The body of a linear module's carriage; heights are from the floor, lengths from its middle. It runs in a channel 30 wide, floor at 5.5, then through a slot 23 wide between heights 45.6 and 49. At height 13 each side holds a hardened track 6.03 x 3.5, and balls return through 5 mm tubes 6.25 off centre. A 20 mm ball nut, 34 long, M3 holes at ±11, ±7.5, sits at height 33. Each end takes a ball cap: M2.5 at ±9.5, height 18, and 0, height 9.7; 2 mm pegs at ±10, height 8.4. A 31 mm strip passes over on saddles (M2.5 at ±18.5, ±4.5), crest 54.3, falling from ±19.5 to 48.7 by ±44. Loads bolt above it, M4 at ±26, ±21, dowels at 0, ±21: 20 kg up to 50 mm fore or aft, and 1.1 kN lengthwise 25 mm higher. A cover (M3 at ±13, ±20.5) shields it. Grease enters sideways by an M3 nipple and feeds the nut's groove, 27.5 from its flange; an optional sensor's flag also takes M3 in the sides. 1,000 yearly.

Body, neck and wings are one constant section, so the blank is extruded in 6061-T6 with its bore, then milled. The body is 29 mm wide, 0.5 mm off each wall, and the 21.6 mm neck clears the slot by 0.7 mm a side.

Wings carry the load outside the strip, on six pads at height 60. 1.1 kN at 25 mm and 20 kg at 50 mm tip them with 37 N m: with the weight on the four bolted pads, 408 N on the worst. The wings' middle lies 8.3 mm lower, where the thrust adds 9 N m, as much as 88 N more on that pad. At the neck, 10.2 mm away, 23 mm of 4.2 mm wing then averages 75 MPa, more near the pad.

The deck lies 0.5 mm under the strip's crest and steps down towards both ends, where the strip falls. That thins the wings to 1.3 mm near the ends, and the ribs under the pads must bridge it.

The nut's bore is 20 H7 for 35 mm, then 19.4 mm. Drillings take grease from one wing past the nut to one ball cap; balls carry it to the other.

The model, in build123d:

```python
"""Slider."""

from build123d import *

AXIS_Z = 33
PITCH = {2.5: 0.45, 3: 0.5, 4: 0.7, 5: 0.8}
TAP_DRILL = {2.5: 2.05, 3: 2.5, 4: 3.3, 5: 4.2}
THREAD = 7  # usual depth of a blind thread
DOWEL_D = 3
LEAD_IN = 0.5
CHANNEL_Y = 15
BALL_Z = 13
GUIDE_GAP = 0.5
BALL_Y = CHANNEL_Y - GUIDE_GAP / 2
TRACK_W = 6
TRACK_T = 3.5
TURN_R = 4.25
RETURN_Y = BALL_Y - 2 * TURN_R
TUBE_SEAT = 5.2
CAP_SCREW_Y, CAP_SCREW_HIGH, CAP_SCREW_LOW, CAP_THREAD = 9.5, 5, -3.3, 7
CAP_SCREWS = [(-CAP_SCREW_Y, CAP_SCREW_HIGH), (CAP_SCREW_Y, CAP_SCREW_HIGH), (0, CAP_SCREW_LOW)]  # on both sides of the ball plane
CAP_PEGS = [(s * 10, -4.6) for s in (-1, 1)]
PEG_D = 2
PEG_HOLE = 2.5
FEED_D = 2.5
FEED_Z = 14
NUT_D = 20
NUT_L = 34
NUT_HOLES = [(y, z) for y in (-11, 11) for z in (-7.5, 7.5)]
PAD_Z, PAD_L, PAD_W, PAD_PITCH, PAD_Y = 60, 13, 7.5, 26, 21
PAD_THREAD, PAD_DOWEL = 6.5, 5  # M4 and 3 H7 for the load
SLIDER_L, SLIDER_Y, WING_Y = 2 * PAD_PITCH + PAD_L, CHANNEL_Y - GUIDE_GAP, PAD_Y + PAD_W / 2
SLIDER_LOW, SHOULDER_Z, NECK_Y, WING_Z, DECK_Z = 6.5, 44.5, 10.8, 49.6, 53.8
VOID_D, NUT_SEAT = 19.4, NUT_L + 1
STEPS, STEP_Y = [(23, 52.2), (29, 50.9)], 16.5  # start and floor of the room for the falling strip
SADDLE_X = 14.5
SADDLE_Y = 9
SADDLE_Z = 50.6
SADDLE_R = 2.5
SADDLE_SCREW_X = 18.5
SADDLE_SCREW_Y = 4.5
SADDLE_THREAD = 5.4
PORT_X, PORT_Z, PORT_THREAD = 5, 52, 5
GREASE_D = 2
GREASE_TOP = 52.8
PLUG_THREAD = 6.2
COVER_W = 53
COVER_TOP = 59.3
COVER_WALL = 2.2
COVER_SEAT_Z = COVER_TOP - COVER_WALL
COVER_SCREWS = [(x, y) for x in (-PAD_PITCH / 2, PAD_PITCH / 2) for y in (-20.5, 20.5)]
COVER_THREAD = 4.8
PADS = [(k * PAD_PITCH, s * PAD_Y) for k in (-1, 0, 1) for s in (-1, 1)]


def symmetric(half):
    """Corners (u, v, radius) of a whole outline, from those of its right half, listed from the bottom up."""
    return [*half, *[(-u, *rest) for u, *rest in reversed(half)]]


def outline(corners):
    with BuildSketch() as sketch:
        Polygon(*[c[:2] for c in corners], align=None)
        for u, v, radius in (c for c in corners if len(c) == 3):
            fillet(sketch.vertices().sort_by_distance((u, v, 0))[0], radius)
    return sketch.sketch


def turned(*points):
    """A solid about Z from (radius, z) points."""
    with BuildPart() as part:
        with BuildSketch(Plane.XZ):
            with BuildLine():
                Polyline(*points, close=True)
            make_face()
        revolve(axis=Axis.Z)
    return part.part


def point(d):
    """Length of a 118 degree drill point."""
    return 0.3 * d


def drill_depth(m, thread):
    return thread + 2 * PITCH[m]


def tapped(m, thread):
    r, deep = TAP_DRILL[m] / 2, drill_depth(m, thread)
    return turned((0, 0), (m / 2, 0), (m / 2, -thread), (r, -thread), (r, -deep), (0, -deep - point(2 * r)))


def bore(d, depth, lead_in=0.0):
    mouth = [(d / 2 + lead_in, 0), (d / 2, -lead_in)] if lead_in else [(d / 2, 0)]
    return turned((0, 0), *mouth, (d / 2, -depth), (0, -depth))


def reamed(d, depth, past=0.6):
    r = (round(d, 1) - 0.2) / 2
    return turned((0, 0), (d / 2 + 0.3, 0), (d / 2, -0.3), (d / 2, -depth), (r, -depth), (r, -depth - past), (0, -depth - past - point(2 * r)))


def facing(axis, at, spots):
    """Places on the face that looks along axis ("+X" and so on); spots are the other two coordinates, in the order x, y, z."""
    k, sign = "XYZ".index(axis[1]), 1 if axis[0] == "+" else -1
    return [Location(Plane((*spot[:k], at, *spot[k:]), z_dir=[sign * (i == k) for i in range(3)])) for spot in spots]


def about_axis(spots):
    return [(y, AXIS_Z + z) for y, z in spots]


def track_seat(y, way):
    """Corners of a track's seat in a wall at y, from the bottom up; way points into the wall."""
    low, high = BALL_Z - TRACK_W / 2, BALL_Z + TRACK_W / 2
    return [(y, low - 0.4), (y + way * 0.4, low), (y + way * TRACK_T, low), (y + way * TRACK_T, high), (y + way * 0.4, high), (y, high + 0.4)]


SLIDER_SECTION = symmetric([
    (SLIDER_Y, SLIDER_LOW, 1), *track_seat(SLIDER_Y, -1), (SLIDER_Y, SHOULDER_Z, 1), (NECK_Y, SHOULDER_Z, 0.8), (NECK_Y, WING_Z, 0.8),
    (WING_Y, WING_Z, 0.5), (WING_Y, PAD_Z), (WING_Y - PAD_W, PAD_Z), (WING_Y - PAD_W, DECK_Z, 0.6)])
SLIDER_CAP_HOLES = [(y, BALL_Z + z) for y, z in CAP_SCREWS]
SLIDER_PEG_HOLES = [(y, BALL_Z + z) for y, z in CAP_PEGS]
SADDLE_SCREWS = [(e * SADDLE_SCREW_X, s * SADDLE_SCREW_Y) for e in (-1, 1) for s in (-1, 1)]
RETURNS = [(s * RETURN_Y, BALL_Z) for s in (-1, 1)]
PORTS = [(s * PORT_X, PORT_Z) for s in (-1, 1)]

end = SLIDER_L / 2
with BuildPart() as slider:
    extrude(Plane.YZ * outline(SLIDER_SECTION), end, both=True)
    with Locations(*[(s * PAD_PITCH / 2, 0, COVER_SEAT_Z) for s in (-1, 1)]):  # the cover's seats part the ribs into pads
        Box(PAD_PITCH - PAD_L, COVER_W, PAD_Z, align=(Align.CENTER, Align.CENTER, Align.MIN), mode=Mode.SUBTRACT)
    for x, y, z in (*[(x, STEP_Y, z) for x, z in STEPS], (SADDLE_X, SADDLE_Y, SADDLE_Z)):
        with BuildSketch(Plane.XY.offset(z)):
            with Locations((-end, 0), (end, 0)):
                RectangleRounded(2 * (end - x), 2 * y, SADDLE_R)
        extrude(amount=PAD_Z - z, mode=Mode.SUBTRACT)
    with Locations(*facing("+Z", PAD_Z, [p for p in PADS if p[0]])):
        add(tapped(4, PAD_THREAD), mode=Mode.SUBTRACT)
    with Locations(*facing("+Z", PAD_Z, [p for p in PADS if not p[0]])):
        add(reamed(DOWEL_D, PAD_DOWEL), mode=Mode.SUBTRACT)
    with Locations(*facing("+Z", COVER_SEAT_Z, COVER_SCREWS)):
        add(tapped(3, COVER_THREAD), mode=Mode.SUBTRACT)
    with Locations(*facing("+Z", SADDLE_Z, SADDLE_SCREWS)):
        add(tapped(2.5, SADDLE_THREAD), mode=Mode.SUBTRACT)
    with Locations(*facing("+X", end, [(0, AXIS_Z)])):  # 20 H7 for the ball nut
        add([bore(NUT_D, NUT_SEAT, LEAD_IN), bore(VOID_D, SLIDER_L)], mode=Mode.SUBTRACT)
    with Locations(*facing("+X", end, about_axis(NUT_HOLES))):
        add(tapped(3, THREAD), mode=Mode.SUBTRACT)
    with Locations(*facing("+X", end, RETURNS)):
        add(bore(TUBE_SEAT, SLIDER_L), mode=Mode.SUBTRACT)
    with Locations(*facing("+X", end, SLIDER_CAP_HOLES), *facing("-X", -end, SLIDER_CAP_HOLES)):
        add(tapped(2.5, CAP_THREAD), mode=Mode.SUBTRACT)
    with Locations(*facing("+X", end, SLIDER_PEG_HOLES), *facing("-X", -end, SLIDER_PEG_HOLES)):
        add(reamed(PEG_D, PEG_HOLE), mode=Mode.SUBTRACT)
    # M3 in both sides: one takes the grease nipple, the others the flag of the optional sensor kit
    with Locations(*facing("-Y", -WING_Y, PORTS), *facing("+Y", WING_Y, PORTS)):
        add(tapped(3, PORT_THREAD), mode=Mode.SUBTRACT)
    # Grease runs in through the wing, down round the nut and along into the return cap at the nut's end
    with Locations(*facing("-Y", -WING_Y, [(PORT_X, PORT_Z)])):
        add(bore(GREASE_D, WING_Y - 1), mode=Mode.SUBTRACT)
    with Locations(*facing("-Z", SLIDER_LOW, [(PORT_X, 0)])):
        add([bore(TAP_DRILL[5], GREASE_TOP - SLIDER_LOW), bore(5, PLUG_THREAD)], mode=Mode.SUBTRACT)
    with Locations(*facing("+X", end, [(0, FEED_Z)])):
        add(bore(FEED_D, end - PORT_X), mode=Mode.SUBTRACT)

result = slider.part
```
